This housing joins pump, hose and bypass in a 200 bar valve. Proof pressure is 300 bar, water reaches 75 °C, and 20,000 are needed yearly.

Millimetres; heights from the valve's underside, y along the flow from the upright axis:
- Bottom plug M24x1.5, head against 7.5; O-ring 20.24x2.62 on a 20.3 neck.
- Seat 20.95 across, edges broken 0.2, from 34.5 to 41; pushed up by 10.4 kN at proof.
- Piston 17.45, from 53.5 to 69, dropping 2.5; 18.44 over its O-ring, fitted from below. Hose pressure acts above it.
- Stem 9.95; washer 15x2.5 on a floor at 78; 4x20 cross pin at 86.2, which mustn't turn; spring plate at 89.
- Inlet G3/8: y -42, height 28.5.
- Outlet nipple M20x1.5: y 49, height 28.5; check ball 10.32 closes at y 23 on O-ring 9.92x2.62. The ball's plastic guide, 18.1 across its flange, stands at y 24.4, and its lip keeps that O-ring in its groove.
- Bypass G3/8, both sides: height 47.5.
- Hose-side gauge G1/4: y 49, height 68.
- Expander plug 6x6.5, which shuts the drilling from outlet to gauge against hose pressure: y 31, from 12 to 18.5, set from below.

Five bosses round one upright bore would waste most of a solid block, so the body is hot forged in brass CW617N and then machined. The dies part on the upright plane through inlet and outlet, and the side bosses have 2° of draft.

The main bore steps down from below: 22.5, 21, 18.65, 17.5 and 10 mm. Seat and piston enter that way, and their bores can be cut in one holding. The 18.65 mm step lets the piston's O-ring through. It leaves the seat a ledge of 58.5 mm², which bears 178 MPa at proof. That is about the brass's proof stress, so it needs a test.

A 5.8 mm riser, drilled up through the keel, runs in a 13 mm web with 3.6 mm of brass each side. It links the outlet to the gauge port, and a 4 mm drilling goes on to the piston. Two 4.76 mm slots in the neck hold the cross pin.

The part in FreeCAD (millimetres):

```python
"""Body."""

import FreeCAD as App
import Part
from FreeCAD import Vector
from math import radians, sin, sqrt, tan

BREAK = 0.3
LEAD, WIDE_LEAD = 0.4, 0.55  # lead-ins for cords of 1.78 and 2.62: each mouth is wider than its fitted O-ring
TAN30, POINT = tan(radians(30)), tan(radians(31)) / 2  # chamfers; a drill's point, in diameters
G38 = dict(d=16.66, pitch=1.337, drill=15)  # ISO 228 G3/8
G14 = dict(d=13.16, pitch=1.337, drill=11.8)  # ISO 228 G1/4
M24, M20 = dict(d=24, pitch=1.5, drill=22.5), dict(d=20, pitch=1.5, drill=18.5)
NIPPLE = dict(thread=M20, af=25, head=10, shank=12, neck_d=17.9, recess_d=22.2, recess=3.4, lead=WIDE_LEAD, tapped=14.5)
BOTTOM_PLUG = dict(thread=M24, af=27, head=7.5, shank=13, neck_d=20.3, recess_d=24.6, recess=3.4, lead=WIDE_LEAD, tapped=15.5)
SMALL_PLUG = dict(thread=G14, af=18, head=6, shank=9, neck_d=G14["d"], recess_d=13.4, recess=1, lead=0, tapped=13.5)
LARGE_PLUG = dict(thread=G38, af=22, head=7, shank=13, neck_d=G38["d"], recess_d=17, recess=2.5, lead=0, tapped=15.2)
BODY_Z = BOTTOM_PLUG["head"]
FLOW_Z, BYPASS_Z, GAUGE_Z = 28.5, 47.5, 68  # axes of inlet and outlet, bypass ports, small outlet
INLET_Y, OUTLET_Y, BYPASS_X, SPARE_X = -42, 49, 30.5, -35  # port faces
FLOW_BOSS_D, BYPASS_BOSS_D, GAUGE_BOSS_D = 29, 27.4, 22
BARREL_D, BARREL_TOP = 32, 45
COLUMN_D, COLUMN_TOP = 27.5, 81
NECK_D, NECK_TOP = 22, 89
WEB_T, RISER_Y, KEEL_Z, KEEL_RISE, KEEL_R = 13, 31, 11, 0.5, 2
RIB_T, RIB_FOOT_Y, RIB_TOP = 4.5, -36, 79.5
RIB_DEPTH = 20  # from the rib's edge into the inlet boss and the column
BLEND, RIM, SHOULDER = 1.5, 1.5, 1  # inside and outside radii; rise of the sloping shoulders
PORT_RIM = 1  # leaves the flats that ISO 1179-1 asks for: 23 or more on the G3/8 side ports, 20 on the G1/4
BOSS_DRAFT, RIB_DRAFT = 2, 5
ARROW_L, ARROW_W, ARROW_HEAD, ARROW_RISE = 11, 6, 4, 0.7
ARROWS = [  # tip, way, length
    (Vector(FLOW_BOSS_D / 2, -BARREL_D / 2, FLOW_Z), Vector(0, 1, 0), ARROW_L),
    (Vector(FLOW_BOSS_D / 2, OUTLET_Y - 2 * RIM, FLOW_Z), Vector(0, 1, 0), ARROW_L),
    (Vector(GAUGE_BOSS_D / 2, OUTLET_Y - 2 * RIM, GAUGE_Z), Vector(0, 1, 0), ARROW_L),
    *[(Vector(side * COLUMN_D / 2, 0, 63), Vector(0, 0, -1), 8) for side in (1, -1)],
]
SEAT_Z, SEAT_D, SEAT_H = 34.5, 21, 6.5
ROOM_D, ROOM_TOP = 18.65, 53.5  # bypass room, 47/64 inch: the piston's O-ring and a thin 13 mm socket pass through it
BORE_D, BORE_TOP = 17.5, 69  # piston's bore
STEM_BORE_D, WELL_D, WELL_Z = 10, 15.5, 78
PASSAGE_D, TAP_ROOM = 10, 2.2
CHECK_FLOOR_Y, CHECK_SEAT_D = 24, 8.5
CHECK_RING_D, CHECK_RING_H = 14.8, 3  # floor and outer wall of the check O-ring's groove; the guide's lip closes it
GALLERY_L, PILOT_D, PILOT_L = 24, 4, OUTLET_Y - BORE_D / 2 + 1  # behind the small outlet
RISER_D, RISER_TOP = 5.8, GAUGE_Z - 4
EXPANDER_D = 6
STROKE = 2.5
WASHER_T = 2.5
SHANK_Z = WELL_Z + WASHER_T + STROKE  # the shank's foot lands on the stop washer
PIN_Z = SHANK_Z + 3.2
SLOT_W, SLOT_Z = 4.76, PIN_Z - STROKE - 0.5  # 3/16 inch
# Planes: origin, x, z
INLET = (Vector(0, INLET_Y, FLOW_Z), Vector(0, 0, 1), Vector(0, -1, 0))
OUTLET = (Vector(0, OUTLET_Y, FLOW_Z), Vector(0, 0, 1), Vector(0, 1, 0))
GAUGE = (Vector(0, OUTLET_Y, GAUGE_Z), Vector(0, 0, -1), Vector(0, 1, 0))
BYPASS = (Vector(BYPASS_X, 0, BYPASS_Z), Vector(0, 0, 1), Vector(1, 0, 0))
SPARE = (Vector(SPARE_X, 0, BYPASS_Z), Vector(0, 0, 1), Vector(-1, 0, 0))
BOTTOM = (Vector(0, 0, BODY_Z), Vector(0, -1, 0), Vector(0, 0, -1))
NECK = (Vector(0, 0, NECK_TOP), Vector(0, -1, 0), Vector(0, 0, 1))
UPRIGHT = (Vector(0, 0, 0), Vector(0, 1, 0), Vector(0, 0, 1))


def turned(outline, plane):
    """Revolves an outline of (radius, height), closed along the axis, about the plane's z.

    A corner's third number, if any, is the radius that rounds it.
    """
    origin, x, z = plane
    corners = list(dict.fromkeys([(0, outline[0][1]), *outline, (0, outline[-1][1])]))
    points = [origin + x * corner[0] + z * corner[1] for corner in corners]
    edges, last = [], points[-1]
    for i, (corner, point) in enumerate(zip(corners, points)):
        if len(corner) == 3:
            r = corner[2]
            back, ahead = (last - point).normalize(), (points[i + 1] - point).normalize()
            half = back.getAngle(ahead) / 2
            start, end = point + back * (r / tan(half)), point + ahead * (r / tan(half))
            middle = point + (back + ahead).normalize() * (r / sin(half) - r)
            edges += [Part.LineSegment(last, start).toShape(), Part.Arc(start, middle, end).toShape()]
            last = end
        else:
            edges.append(Part.LineSegment(last, point).toShape())
            last = point
    return Part.Face(Part.Wire(edges)).revolve(origin, z, 360)


def bored(d, depth, plane, lead=0, start=0):
    """A flat-bottomed hole, with a 30 degree lead-in at the depth where it starts."""
    return turned([(d / 2 + lead, -start), (d / 2, -start - lead / TAN30), (d / 2, -depth)], plane)


def drilled(d, depth, plane):
    return turned([(d / 2, 0), (d / 2, -depth), (0, -depth - POINT * d)], plane)


def port(fitting, plane):
    """Recess and thread for a screwed piece."""
    recess_r, thread_r, lead = fitting["recess_d"] / 2, fitting["thread"]["d"] / 2, fitting["lead"]
    return turned([
        (recess_r + lead, 0), (recess_r, -lead / TAN30), (recess_r, -fitting["recess"]),
        (thread_r, -fitting["recess"]), (thread_r, -fitting["tapped"]),
    ], plane)


def boss(plane, d, stock, rim=RIM, draft=0):
    """From the upright axis out to a port's face, with a round rim."""
    length = plane[0].dot(plane[2])
    corner = (d / 2 - (length + stock) * tan(radians(draft)), stock, rim)
    return turned([(d / 2, -length), corner], plane)


def joints(first, *others):
    """Fuses the parts and selects the edges where they meet."""
    whole = first.multiFuse(list(others)).removeSplitter()
    own = Part.makeCompound([edge for part in (first, *others) for edge in part.Edges if not edge.Degenerated])
    edges = []
    for edge in whole.Edges:
        if edge.Degenerated:
            continue
        point = edge.valueAt(edge.getParameterByLength(0.4 * edge.Length))
        if own.distToShape(Part.Vertex(point))[0] > 1e-3:
            edges.append(edge)
    return whole, edges


def forged_form(stock=0):
    """The body's outside, with so much stock on its end faces."""
    # the web, the keel below it, and both outlet bosses
    keel_sweep = (WEB_T ** 2 / 4 + KEEL_RISE ** 2) / (2 * KEEL_RISE)
    centre = Vector(0, RISER_Y, KEEL_Z + keel_sweep)
    bend_x = WEB_T / 2 - KEEL_R
    bend = Vector(bend_x, RISER_Y, centre.z - sqrt((keel_sweep - KEEL_R) ** 2 - bend_x ** 2))
    out = (bend - centre).normalize()
    right = [
        bend + out * KEEL_R,
        bend + (out + Vector(1, 0, 0)).normalize() * KEEL_R,
        bend + Vector(KEEL_R, 0, 0),
        Vector(WEB_T / 2, RISER_Y, GAUGE_Z),
    ]
    left = [Vector(-p.x, p.y, p.z) for p in reversed(right)]
    outline = [
        Part.Arc(*right[:3]).toShape(),
        *Part.makePolygon([right[2], right[3], left[0], left[1]]).Edges,
        Part.Arc(*left[1:]).toShape(),
        Part.Arc(left[3], Vector(0, RISER_Y, KEEL_Z), right[0]).toShape(),
    ]
    web = Part.Face(Part.Wire(outline))
    half_web = web.common(Part.makeBox(WEB_T, WEB_T, 2 * GAUGE_Z, Vector(0, RISER_Y - WEB_T / 2, 0))).Faces[0]
    back = web.extrude(Vector(0, -RISER_Y, 0)).fuse(half_web.revolve(Vector(0, RISER_Y, 0), Vector(0, 0, 1), 180))
    back, edges = joints(back, boss(OUTLET, FLOW_BOSS_D, stock), boss(GAUGE, GAUGE_BOSS_D, stock, PORT_RIM))
    back = back.makeFillet(BLEND, [edge for edge in edges if edge.CenterOfMass.y > 1])

    # barrel, column and neck
    form = turned([
        (BARREL_D / 2, BODY_Z - stock, RIM), (BARREL_D / 2, BARREL_TOP, BLEND), (COLUMN_D / 2, BARREL_TOP + SHOULDER, BLEND),
        (COLUMN_D / 2, COLUMN_TOP, BLEND), (NECK_D / 2, COLUMN_TOP + SHOULDER, BLEND), (NECK_D / 2, NECK_TOP + stock),
    ], UPRIGHT)
    sides = [boss(side, BYPASS_BOSS_D, stock, PORT_RIM, BOSS_DRAFT) for side in (BYPASS, SPARE)]
    form, edges = joints(form, back, boss(INLET, FLOW_BOSS_D, stock), *sides)
    form = form.makeFillet(BLEND, edges)

    # rib on the inlet, its edge drafted from the parting
    foot = Vector(0, RIB_FOOT_Y, FLOW_Z + FLOW_BOSS_D / 2 - BLEND)
    run = Vector(0, SHOULDER - COLUMN_D / 2, RIB_TOP) - foot
    inward = run.cross(Vector(1, 0, 0)).normalize()
    half_t = Vector(RIB_T / 2, 0, 0)
    drop = inward * (RIB_T / 2 * tan(radians(RIB_DRAFT)))
    section = Part.makePolygon([
        foot, foot + half_t + drop, foot + half_t + inward * RIB_DEPTH,
        foot - half_t + inward * RIB_DEPTH, foot - half_t + drop, foot,
    ])
    form = form.fuse(Part.Face(section).extrude(run))

    for tip, way, length in ARROWS:  # flow arrows
        normal = Vector(tip.x, 0, 0).normalize()
        across = normal.cross(way)
        half = [(-ARROW_HEAD, ARROW_W / 2), (-ARROW_HEAD, ARROW_W / 4), (-length, ARROW_W / 4)]
        points = [(0, 0), *half, *[(u, -v) for u, v in reversed(half)], (0, 0)]
        top = Part.makePolygon([tip + normal * ARROW_RISE + way * u + across * v for u, v in points])
        foot = top.makeOffset2D(2 * ARROW_RISE * tan(radians(10)), 2).Wires[0]
        foot = foot.translated(normal * (-2 * ARROW_RISE))
        form = form.fuse(Part.makeLoft([top, foot], True))
    return form


body = forged_form()
# Upright bore: inlet room, seat, bypass room, piston, stem
body = (
    body.cut(port(BOTTOM_PLUG, BOTTOM))
    .cut(bored(M24["drill"], SEAT_Z - BODY_Z, BOTTOM))
    .cut(bored(SEAT_D, SEAT_Z + SEAT_H - BODY_Z, BOTTOM, LEAD, SEAT_Z - BODY_Z))
    .cut(bored(ROOM_D, ROOM_TOP - BODY_Z, BOTTOM))
    .cut(bored(BORE_D, BORE_TOP - BODY_Z, BOTTOM, WIDE_LEAD, ROOM_TOP - BODY_Z))
    .cut(bored(STEM_BORE_D, WELL_Z - BODY_Z, BOTTOM, BREAK, BORE_TOP - BODY_Z))
)
# Neck, with the stem's lead-in, slotted for the cross pin
slot_foot = Part.Arc(
    Vector(-NECK_D, -SLOT_W / 2, SLOT_Z), Vector(-NECK_D, 0, SLOT_Z - SLOT_W / 2), Vector(-NECK_D, SLOT_W / 2, SLOT_Z)
)
slot_sides = Part.makePolygon([
    Vector(-NECK_D, SLOT_W / 2, SLOT_Z), Vector(-NECK_D, SLOT_W / 2, NECK_TOP + SLOT_W),
    Vector(-NECK_D, -SLOT_W / 2, NECK_TOP + SLOT_W), Vector(-NECK_D, -SLOT_W / 2, SLOT_Z),
])
slot = Part.Face(Part.Wire([slot_foot.toShape(), *slot_sides.Edges])).extrude(Vector(2 * NECK_D, 0, 0))
body = (
    body.cut(bored(WELL_D, NECK_TOP - WELL_Z, NECK))
    .cut(bored(STEM_BORE_D, NECK_TOP - BORE_TOP, NECK, LEAD, NECK_TOP - WELL_Z))
    .cut(slot)
)
# Inlet and two like side ports, for hose or plug: ISO 228 G3/8
body = body.cut(bored(G38["d"], LARGE_PLUG["tapped"], INLET, BREAK))
for plane in (BYPASS, SPARE):
    body = body.cut(port(LARGE_PLUG, plane))
for plane, length in ((INLET, -INLET_Y), (BYPASS, BYPASS_X), (SPARE, -SPARE_X)):
    body = body.cut(drilled(G38["drill"], LARGE_PLUG["tapped"] + TAP_ROOM, plane)).cut(bored(PASSAGE_D, length, plane))
# Outlet, with the check valve's seat
body = (
    body.cut(port(NIPPLE, OUTLET))
    .cut(bored(M20["drill"], OUTLET_Y - CHECK_FLOOR_Y, OUTLET))
    .cut(bored(CHECK_RING_D, OUTLET_Y - CHECK_FLOOR_Y + CHECK_RING_H, OUTLET))
    .cut(bored(CHECK_SEAT_D, OUTLET_Y, OUTLET, WIDE_LEAD, OUTLET_Y - CHECK_FLOOR_Y + CHECK_RING_H))
)
# Small outlet, ISO 228 G1/4, and its drilling to the room above the piston
body = (
    body.cut(port(SMALL_PLUG, GAUGE))
    .cut(drilled(G14["drill"], GALLERY_L, GAUGE))
    .cut(drilled(PILOT_D, PILOT_L, GAUGE))
)
# Riser from the outlet to the small outlet, drilled through the keel
keel = (Vector(0, RISER_Y, 0), Vector(0, 1, 0), Vector(0, 0, -1))
body = body.cut(drilled(RISER_D, RISER_TOP, keel)).cut(bored(EXPANDER_D, FLOW_Z, keel))

result = body
Part.show(result)
```
